In a robot's shoulder, a fixed Ø36 aluminium pipe guards cables inside a hollow shaft that turns at 3,720 rpm. The pipe is held only at its top and hangs about 138 mm down, with 1 mm of air to the shaft's Ø38 bore. This part steadies its free end. It sits in a pocket of the arm, Ø52 with a floor at z = 0 that is open inside Ø47; a shaft seal pressed in above has its lower face at z = 5. The Ø45 shaft ends at z = 5.5, and the pipe passes right through to z = -2. Pocket and arm turn round the pipe at up to 720°/s, in both directions, with a trace of grease at best. The side load is only the cables' push. 300 a year.

The pipe has to be held closer than the 1 mm that separates it from the fast shaft, yet the arm must turn round it freely. At 720°/s the rubbing speed on Ø36 is 0.23 m/s under a light load, which acetal bears without lubrication. At this number it is turned from rod.

The bore is 36.3 mm, so the pipe can move 0.15 mm to a side; the outside is 51.9 mm and adds 0.05 mm. Together that is a fifth of the air to the shaft.

The bush is 5 mm high and fills the space between floor and seal. The seal keeps it down, so it needs no fixing of its own. A recess of Ø47, 1 mm deep, in the top keeps it 1.5 mm from the shaft's end. A chamfer at the top of the bore and another on the lower outer edge ease assembly.

CAD program (CadQuery, mm):

```python
"""Shoulder bush."""

import cadquery as cq

LEAD_IN = 0.5

shaft = 45  # hollow input shaft
seal = 52
pipe = 36
BUSH = 5


def bush_profile():
    """Keeps the free end of the pipe off the input shaft; the seal holds it down in its seat"""
    outside = (seal - 0.1) / 2
    relief = (shaft + 2) / 2
    seat = (pipe + 0.3) / 2
    return (
        cq.Workplane("XZ")
        .polyline([
            (relief, BUSH),
            (relief, BUSH - 1),
            (seat + LEAD_IN, BUSH - 1),
            (seat, BUSH - 1 - LEAD_IN),
            (seat, 0),
            (outside - 0.3, 0),
            (outside, 0.3),
            (outside, BUSH),
        ])
        .close()
    )


result = bush_profile().revolve(360, (0, 0), (0, 1))
```
